- Purpose: keep a two-blade pusher propeller level while its aircraft sits on a catapult carriage, should the motor stop holding it.
- Datum: an M6 threaded hole in the top face of the carriage's tail; x aft, z up.
- An M6 x 12 button-head screw, its head 10.5 mm across, clamps the part there under a washer 22 mm across and 2 mm thick.
- The tail ends at x = 38. Another screw's head, 10.5 mm across, stands at x = 24 on the centre line.
- The propeller turns in the plane x = 64, about an axis at z = 86. At 80 mm from the axis a level blade reaches down to z = 69 and 9 mm fore and aft.
- The blades must not be touched in normal use.
- The aircraft leaves forwards, and sinks 44 mm for each metre.
- Load: a blade's light touch; launch at 122 m/s².
- Dew and rain; 100 a year.

Each blade needs a support under it, and the carriage offers one threaded hole. A single 4 mm wire does it: it loops round the clamp screw, runs aft, spreads upwards and ends in a prong under each blade. Stainless wire needs no coating outdoors, and bending needs no tooling of its own.

The loop is bent to a 7.5 mm radius, which leaves 11 mm between the legs. They pass the other screw's head with 0.25 mm on each side, and that head also keeps the rest from turning.

The prongs lie 80 mm out, with their tops at z = 67, 2 mm under the blades. They are joined to the legs behind the propeller and open forwards, the way it leaves. A blade travels about 25 mm before it is past the tips and sinks 1.1 mm in that distance, so it clears them. All bends share one radius, so one bending tool serves.

The model, in CadQuery:

```python
"""Blade rest. Heights count from the top of the carriage's rail; the brief's datum lies at x = -3206, z = 54."""

import math
import cadquery as cq

CELL = 45
TAIL_PLATE = 6
BEAM_LIFT = 3
BEAM_TOP = BEAM_LIFT + CELL
REST_WIRE, REST_BEND, REST_SCREW, REST_LEG = 4, 7.5, -3206, -3162
REST_Y, REST_DROP, REST_PRONG = 80, 21, (-3158, -3119)  # a prong lies so far under the propeller's axis
SEAT_H = 90  # the aircraft's belly above the rail when it sits on the carriage
MOTOR_Z = 50


def bent_line(corners, radius):
    """Straights and arcs of one radius through corners in space."""
    spots, edges = [cq.Vector(*corner) for corner in corners], []
    start = spots[0]
    for before, tip, after in zip(spots, spots[1:], spots[2:]):
        into, out = (tip - before).normalized(), (after - tip).normalized()
        reach = radius * math.tan(into.getAngle(out) / 2)
        bend = tip - into * reach
        if (bend - start).Length > 0.01:
            edges.append(cq.Edge.makeLine(start, bend))
        start = tip + out * reach
        edges.append(cq.Edge.makeTangentArc(bend, into, start))
    return cq.Wire.assembleEdges([*edges, cq.Edge.makeLine(start, spots[-1])])


def rest_corners():
    """From the left prong's tip, round the clamp screw, to the right one's."""
    low, high = BEAM_TOP + TAIL_PLATE + REST_WIRE / 2, SEAT_H + MOTOR_Z - REST_DROP
    half = [(REST_PRONG[0], REST_Y, high), (REST_PRONG[1], REST_Y, high), (REST_LEG, REST_BEND, low), (REST_SCREW - REST_BEND, REST_BEND, low)]
    return [(x, -y, z) for x, y, z in half] + half[::-1]


def make_blade_rest():
    """A prong under each blade keeps the propeller level on the carriage; they are open forward, and the legs straddle the head of the tail's other screw"""
    corners = rest_corners()
    return (
        cq.Workplane("YZ", origin=corners[0])
        .circle(REST_WIRE / 2)
        .sweep(bent_line(corners, REST_BEND))
    )


result = make_blade_rest()
```
